Five of these stand round a wet tub and catch the rim of a turning polypropylene bowl when a cat steps off its centre. The yearly need is 150,000.

Datum: the top of a post of polypropylene with 30 % glass, 4.4 mm across, which may be cored.
- A rib joins the post from the outer side; its top lies 4.3 mm below the datum.
- The bowl's flange has its flat underside at +8.5 mm. Its outer edge stops 2.5 mm short of the post's axis, on the inner side.
- Gear teeth pass over the post from +10 mm up.
- The bowl's wall turns past 11.5 mm inward of the axis at 4 mm below the datum, and 9.5 mm inward at the flange.

The support must stay clear in normal running and catch the rim before it drops 0.5 mm. Take the full 127 N of cat and litter on one support. Granules, water and cleaner get everywhere.

The rim may still be turning when it lands, so the material is acetal, moulded, which bears sliding contact without grease.

The top stands at +8.2 mm, which leaves 0.3 mm under the flange. Only about 2 mm of the flange's edge lies over the flat top. That is some 10 mm², so 127 N gives about 12 MPa, which both plastics bear.

The body is a cone, 18 mm across at its foot and 11 mm at the top. It leans away from the bowl's wall, and its edge is rounded where the rim slides on. A socket 4 mm deep caps the post and, with the screw, holds the support upright. The load lands about 3.3 mm from the axis, outside the post's 2.2 mm radius, so it bends the post too: 127 N × 3.3 mm is 420 N mm. A rim that still turns also drags the top sideways: at a friction of 0.2 that is 25 N, 12.5 mm above the rib, or 320 N mm. The two act at right angles and make 530 N mm together. Cored 1.8 mm for the screw, the post has a section modulus of 8.1 mm³ and an area of 12.7 mm². That makes 65 MPa of bending and 10 MPa of plain pressure: 75 MPa of pressure on one side, 55 MPa of pull on the other. The post's plastic breaks at about 80 MPa, which is too near. The post must grow to 5.5 mm across, and the socket with it, whose wall is then still about 1.5 mm thick. That brings the highest stress down to about 39 MPa. The skirt stops 0.3 mm above the rib, so it can't lift the support off its seat.

A 2.2 mm screw holds it down through a 3 mm floor. Its head lies more than 3 mm below the top, where the bowl can't reach it. A ring-shaped hollow from below avoids a thick lump.

The model, in build123d:

```python
"""Bowl support. It caps its post; the screw's head lies sunk under the face that catches the bowl. z = 0 is its foot, 4 mm below the post's top."""

import math
from build123d import *

RIM_Z = 186
SUPPORT_Z = RIM_Z
POST_TOP = 190
POST_D = 4.4
POST_SCREW_D = 2.2
BOWL = ((152, 75), (174, 106), (185, 147), (193, 198.5))  # radius and height of the outside, from the floor's edge up


def outline(points, plane=Plane.XY):
    """A face through corners (u, v) or (u, v, radius); a list [u, v] is the middle of an arc between its neighbours."""
    edges, count = [], len(points)
    for k, corner in enumerate(points):
        if isinstance(corner, tuple):
            after = points[(k + 1) % count]
            edges.append(Edge.make_line(corner[:2], after[:2]) if isinstance(after, tuple) else Edge.make_three_point_arc(corner[:2], tuple(after), points[(k + 2) % count][:2]))
    face = Face(Wire(edges))
    for corner in points:
        if len(corner) == 3 and corner[2] > 0:
            face = face.fillet_2d(corner[2], [min(face.vertices(), key=lambda v: math.dist((v.X, v.Y), corner[:2]))])
    return plane * (face if face.normal_at().Z > 0 else -face)


def turned(points, at=(0, 0, 0)):
    """A profile of (radius, height) corners, revolved."""
    plane = Plane(at, x_dir=(0, -1, 0), z_dir=(0, 0, 1))
    return plane * Solid.revolve(outline(points, Plane.XZ), 360, Axis.Z)


high, seat, r, clear = BOWL[3][1] - 0.3 - SUPPORT_Z, POST_TOP - SUPPORT_Z, POST_D / 2 + 0.05, POST_SCREW_D / 2 + 0.2
with BuildPart() as support:
    add(turned([(r + 0.15, 0), (4.4, 0), (4.5, seat + 1.5), (5.7, seat + 1.5), (7.2, 0), (9, 0), (8.95, 1.5), (5.6, high, 1.5), (2.6, high), (2.5, seat + 3), (clear, seat + 3), (clear, seat), (r, seat)]))

result = support.part
```
